- A folding propeller blade swings on this part.
- An M6 bolt goes through it and clamps it between two flat aluminium faces, 13.3 mm apart. It must not turn.
- Between those faces, from the bottom: a plastic washer of 0.5 mm, the blade's root of 11 mm with a 16.3 mm bore, another 0.5 mm washer, a steel shim of 0.5 mm, and a disc spring pressed to 0.8 mm. The washers have 16.3 mm bores; shim and spring have 10.2 mm.
- The spring must press on the blade through shim and washer, whatever the bolt's torque.
- The blade pulls outward with 2.4 kN at full speed.
- Spray chemicals and dust, no grease.
- 3,600 a year.

The bolt has to be tight while the blade stays free, so the bush takes the bolt's force and the spring alone presses on the blade. That makes its length 13.3 mm, the full gap.

It has two diameters. The lower 11.8 mm are 16 mm thick and form the journal, with 0.3 mm of play in the blade. Over the 11 mm of root, 2.4 kN gives 2,400 / (16 × 11) = 14 MPa. The upper 1.5 mm are 10 mm thick and centre shim and spring.

The step between them matters. The shim's underside is 12 mm up; the journal ends 0.2 mm below it. If it stood higher, the shim would rest on the bush and the blade would hang loose.

The bore is 6.1 mm for the M6 bolt. Stainless 303 turns easily and resists rust without grease. All faces come from one turned profile; the bush is then tumbled and passivated.

The model, in build123d:

```python
"""Pivot bush."""

from build123d import *

ROOT_T, THRUST_T = 11, 0.5  # a thrust washer lies on each side of the root
BLADE_SHIM = (10.2, 22, 0.5)  # it spreads the spring's force over the upper washer
BLADE_SPRING_ROOM = 0.8
PIVOT_BUSH = (6.1, 10, ROOT_T + 2 * THRUST_T + BLADE_SHIM[2] + BLADE_SPRING_ROOM)  # the M6 bolt clamps it solid
PIVOT_JOURNAL = (16, ROOT_T + 2 * THRUST_T - 0.2)  # the blade swings on the bush's thick part, which ends under the shim
BUSH_SECTION = [
    (PIVOT_BUSH[0] / 2, PIVOT_BUSH[2]), (PIVOT_BUSH[1] / 2, PIVOT_BUSH[2]), (PIVOT_BUSH[1] / 2, PIVOT_JOURNAL[1]),
    (PIVOT_JOURNAL[0] / 2, PIVOT_JOURNAL[1]), (PIVOT_JOURNAL[0] / 2, 0), (PIVOT_BUSH[0] / 2, 0)]
section = BUSH_SECTION

with BuildPart() as part:
    with BuildSketch(Plane.XZ):
        Polygon(*section, align=None)
    revolve(axis=Axis.Z)

result = part.part
```
